Where a servo motor's 7 mm power cable enters the housing, this cover holds it and turns its four 1.5 mm cores down through a window. Lengths are from the window's centre, heights from the housing's flat top. The window is 8.8 wide and 7.5 long; two M2 threads lie 1.1 behind its centre, 8 mm either side. A 1.5 mm gasket, to be set to 1.2, is 17 wide from 15.2 to 4.4 in front, then 11.8 wide to 6.3 behind. On it stands the cable's rubber grommet: a neck with a round top, 9 wide, 9 high and 1.8 long, at the front edge, then a collar 12 wide, 9.8 high and 7.2 long that takes the cable's pull. The top may rise 20 mm. IP55, up to 100 °C, with 200 V on the cores. Quantity: 30,000 a year.

The cover has to insulate, seal and squeeze rubber in one piece, so I mould it in flame-retardant, glass-filled PBT, with 1.8 mm walls and 1° of draft.

The hood is 17 mm wide over the collar and narrows to 10.8 mm beside the screws, so their heads sit on a low foot 2.8 mm thick. The front arch is 0.15 mm smaller all round than the grommet's neck, and the ceiling is 0.3 mm lower than its collar. Tightening the screws therefore seals the cable too. The collar is wider than the arch and cannot be pulled out.

Pads 1.2 mm high under the screws land on the housing and stop the gasket at its 20% squeeze. They run on 5.2 mm behind the screws: this heel resists the gasket's push under the long nose. The block stands 12.5 mm above the housing.

The model, in CadQuery:

```python
"""Power block.

Y runs to the rear from the front edge, which lies 15.2 in front of the window's centre.
Z runs up from the underside of the foot, 1.2 above the housing's flat top; the pads reach down to it.
"""

import cadquery as cq

CLEARANCE_HOLE = {2: 2.4, 2.5: 2.9, 3: 3.4}
GASKET_SET = 1.2
BLOCK_W, BLOCK_FOOT, BLOCK_WAIST, BLOCK_DRAFT = 21, 2.8, 10.8, 1
BLOCK_SCREW_X, BLOCK_CORNER_R, BLOCK_EDGE_R = 8, 0.6, 0.3
BLOCK_WALL, BLOCK_ROOM_W = 1.8, 7.2
BLOCK_PAD_W, BLOCK_PAD_PLAY = 4.4, 0.2
GROMMET_WALL = 1
GROMMET_SQUEEZE = 0.3
POWER_BLOCK = dict(length=21.5, height=11.3, roof=1.8, nose_w=17, nose_l=10.8, back=2, screw=16.3, cable=7)


def drafted(points, height, angle):
    """An outline with rounded corners, drawn up along Z by height; its walls lean in by angle."""
    sketch = cq.Sketch().polygon([*points, points[0]]).vertices().fillet(BLOCK_CORNER_R)
    return cq.Workplane("XY").placeSketch(sketch).extrude(height, taper=angle)


def mirrored(points):
    """A closed outline from its half on +X."""
    return [*points, *[(-x, y) for x, y in reversed(points)]]


def cable_height(block):
    return block["cable"] / 2 + GROMMET_WALL


def grommet_neck(block, squeeze, depth):
    """The arch of the grommet's neck, standing on the gasket."""
    r = cable_height(block) - squeeze
    return (
        cq.Workplane("XZ")
        .moveTo(r, cable_height(block))
        .threePointArc((0, cable_height(block) + r), (-r, cable_height(block)))
        .lineTo(-r - 0.1, 0)
        .lineTo(r + 0.1, 0)
        .close()
        .extrude(-depth)
    )


def block_outside(block):
    """The foot, and the hood that is drawn in beside the screws."""
    length, nose_x, nose_l = block["length"], block["nose_w"] / 2, block["nose_l"]
    back, side, waist = length - block["back"], BLOCK_W / 2, BLOCK_WAIST / 2
    foot = drafted(mirrored([(side, 0), (side, length)]), BLOCK_FOOT, BLOCK_DRAFT)
    hood = drafted(
        mirrored([(nose_x, 0), (nose_x, nose_l), (waist, nose_l), (waist, back), (side, back), (side, length)]),
        block["height"],
        BLOCK_DRAFT,
    )
    body = foot.union(hood).faces(">Z").edges().fillet(BLOCK_EDGE_R)
    # Pads under the screws; their heels keep the nose down on the gasket
    pad_l = length - nose_l - BLOCK_PAD_PLAY
    pads = (
        cq.Workplane("XY")
        .pushPoints([(way * (side - BLOCK_PAD_W / 2), length - pad_l / 2) for way in (1, -1)])
        .rect(BLOCK_PAD_W, pad_l)
        .extrude(-GASKET_SET)
        .edges("|Z")
        .fillet(BLOCK_CORNER_R)
    )
    return body.union(pads)


block = POWER_BLOCK

# Room for the grommet and the cores
room_x, room_y = block["nose_w"] / 2 - BLOCK_WALL, block["nose_l"] - BLOCK_WALL
ceiling = block["height"] - block["roof"]
room = (
    drafted(
        mirrored([(room_x, BLOCK_WALL), (room_x, room_y), (BLOCK_ROOM_W / 2, room_y), (BLOCK_ROOM_W / 2, block["length"] - BLOCK_WALL)]),
        ceiling,
        BLOCK_DRAFT,
    )
    .faces(">Z")
    .edges()
    .fillet(BLOCK_EDGE_R)
)

result = (
    block_outside(block)
    .cut(room)
    .cut(grommet_neck(block, GROMMET_SQUEEZE / 2, BLOCK_WALL + 0.5))
    .copyWorkplane(cq.Workplane("XY", origin=(0, 0, block["height"])))
    .pushPoints([(BLOCK_SCREW_X, block["screw"]), (-BLOCK_SCREW_X, block["screw"])])
    .hole(CLEARANCE_HOLE[2])
)
```
